People beside a driverless vehicle should see at a glance whether its black drive wheels are turning. This part is the visible mark on the wheel's cover.

- The cover's face is flat from 26 to 66 mm from the wheel's axis.
- It has two through holes of 3.2 mm, 36 and 56 mm from the axis on one radius. The cover is 3 mm thick there.
- Nothing may stand more than 3 mm out of the face, or reach past the back of the cover.
- The mark must not turn or come off at 127 rpm, or when a carton brushes it.
- It is used indoors and wiped with mild cleaner.
- Two per vehicle, 2,000 a year.

Colour does the work here, so the part is moulded in orange ABS and needs no paint that could rub off. It is a rounded bar, 38 mm long on the radius and 18 mm wide. Centred between the holes, it reaches from 27 to 65 mm from the axis and stays on the flat.

Two pegs, 3 mm across and 3 mm long, end level with the back of the cover. Two of them stop the mark from turning, and the 0.1 mm round each leaves room for adhesive.

The bar stands 2 mm out. Its upper edge is rounded to 0.8 mm, so cartons slide over it. A slot 2 mm wide and 0.5 mm deep runs along the middle. Pegs and slot are both square to the face, so a plain two-part mould releases the piece.

The model, in build123d:

```python
"""Wheel marker.

The origin lies on the cover's face, midway between its two holes and 46 mm from the wheel's axis.
Y runs along the radius, and Z points out of the face.
"""

import math
from build123d import *

WALL = 3
MARKER_L = 38
MARKER_W = 18
MARKER_SLOT = (2, 24)
MARKER_PEGS, PEG_D = 20, 3
DOWN = (Align.CENTER, Align.CENTER, Align.MAX)


def outline(points):
    """A sketch through corners (x, y) or (x, y, radius)."""
    marks = []
    for k, (x, y, *r) in enumerate(points):
        at = Vector(x, y)
        if not any(r):
            marks.append((at, None, at))
            continue
        back, on = ((Vector(*points[i % len(points)][:2]) - at).normalized() for i in (k - 1, k + 1))
        half = math.acos(back.dot(on)) / 2
        leg = r[0] / math.tan(half)
        marks.append((at + back * leg, at + (back + on).normalized() * (r[0] / math.sin(half) - r[0]), at + on * leg))
    with BuildSketch() as sketch:
        with BuildLine():
            for (_, _, last), (start, middle, end) in zip(marks[-1:] + marks, marks):
                Line(last, start)
                if middle is not None:
                    ThreePointArc(start, middle, end)
        make_face()
    face = sketch.face()
    return face if face.normal_at().Z > 0 else -face


def oblong(w, h, r, x=0, y=0):
    return outline([(x - w / 2, y - h / 2, r), (x + w / 2, y - h / 2, r), (x + w / 2, y + h / 2, r), (x - w / 2, y + h / 2, r)])


def grid(dx, dy, x=0, y=0):
    """The corners of a rectangle, or the ends of a line, about (x, y)."""
    return sorted({(x + i * dx / 2, y + j * dy / 2) for i in (-1, 1) for j in (-1, 1)})


with BuildPart() as marker:
    extrude(oblong(MARKER_W, MARKER_L, 7), amount=2)
    fillet(marker.edges().group_by(Axis.Z)[-1], 0.8)
    extrude(Plane.XY.offset(2) * oblong(*MARKER_SLOT, 0.8), amount=-0.5, taper=10, mode=Mode.SUBTRACT)
    with Locations(*grid(0, MARKER_PEGS)):
        Cylinder(PEG_D / 2, WALL, align=DOWN)

result = marker.part
```
